- Function: the driven side plate of a small robot arm's forearm. A push rod swings it about the elbow.
- Positions along the forearm from the elbow pin: push-rod pin 26 mm behind; wrist pin 80 mm ahead; two web tabs, 7 x 3 mm, centred 30.8 and 53.2 mm ahead; the web's M3 screw at 42 mm. All lie on one line.
- The plate turns on a 3 mm screw at the elbow, and the hand turns on another at the wrist. The push-rod pin is an M3 screw that must stand still in this plate while the rod turns on it.
- Drive torque about the elbow: 0.05 N m in work, 0.18 N m when the servo stalls. The rod then pushes or pulls with up to 15 N.
- The plate runs in a 3.5 mm space between its neighbours.
- 400 a year, for classrooms.

A stalled servo sets the worst case: 0.18 N m passes through the plate at the elbow. I make lever and forearm in one piece, so no joint has to carry that torque.

In 3 mm MDF, about 13.8 mm deep at the elbow and with a 3.2 mm hole, the section modulus is 3 × (13.8³ − 3.2³) / (6 × 13.8) = 94 mm³. The stress is then 180 / 94, about 2 MPa, which is low for this board. Toward the wrist the moment falls off, and the plate tapers to 7 mm.

Elbow, wrist and web-screw holes are 3.2 mm. The push-rod hole is 2.5 mm, so that an M3 screw forms its own thread through the full 3 mm and stands still without a nut. At 15 N it bears on the board with 15 / (3 × 3) = 1.7 MPa on average. But the rod, also 3 mm thick, runs 0.25 mm beside the plate, so it pulls 1.5 + 0.25 + 1.5 = 3.25 mm from the plate's middle and tips the screw with 15 × 3.25 = 49 N mm. That adds 6 × 49 / (3 × 3²) = 10.9 MPa at the plate's faces, about 13 MPa in all; in work it is under 4 MPa. Thin MDF crushes under a pin at roughly 20 MPa or more, so the thread survives a stall, but many stalls may work it loose.

The laser cuts outline, holes and tab slots in one pass.

The part in build123d (millimetres):

```python
"""Forearm left."""

from math import acos, atan2, cos, degrees, hypot, radians, sin
from build123d import *

T = 3                                   # sheet
PLAY = 0.2                              # of a tab in its slot
CLEAR = 3.2
PILOT = 2.5
LINK = 80
LEVER = 26                              # the forearm's rear lever, from elbow to push-rod pin
FORE_WEB_AT = 42
WEB_TAB = 7
WEB_TAB_AT = 11.2


def step(point, length, angle):
    return point[0] + length * cos(radians(angle)), point[1] + length * sin(radians(angle))


def belt(*wheels):
    """The face inside a band laid anticlockwise round circles (x, y, r); a negative r is a hollow."""
    spans = []
    for (x0, y0, r0), (x1, y1, r1) in zip(wheels, wheels[1:] + wheels[:1]):
        out = degrees(atan2(y1 - y0, x1 - x0) - acos((r0 - r1) / hypot(x1 - x0, y1 - y0)))
        spans.append((Vector(step((x0, y0), r0, out)), Vector(step((x1, y1), r1, out))))
    with BuildSketch() as face:
        with BuildLine():
            for (start, end), (following, _) in zip(spans, spans[1:] + spans[:1]):
                Line(start, end)
                TangentArc(end, following, tangent=end - start)
        make_face()
    return face.sketch


def holes(d, *points):
    with Locations(*points):
        Circle(d / 2, mode=Mode.SUBTRACT)


def slots(length, width, *points, play=PLAY):
    """Windows for tabs of this size."""
    with Locations(*points):
        Rectangle(length + play, width + play, mode=Mode.SUBTRACT)


def forearm_holes():
    holes(CLEAR, (0, 0), (FORE_WEB_AT, 0), (LINK, 0))
    slots(WEB_TAB, T, (FORE_WEB_AT - WEB_TAB_AT, 0), (FORE_WEB_AT + WEB_TAB_AT, 0))


outline = belt((-LEVER, 2, 6.5), (0, 0, 6.5), (LINK, 0, 3.5))
with BuildPart() as part:
    with BuildSketch():
        add(outline)
        forearm_holes()
        holes(PILOT, (-LEVER, 0))
    extrude(amount=T)

result = part.part
```
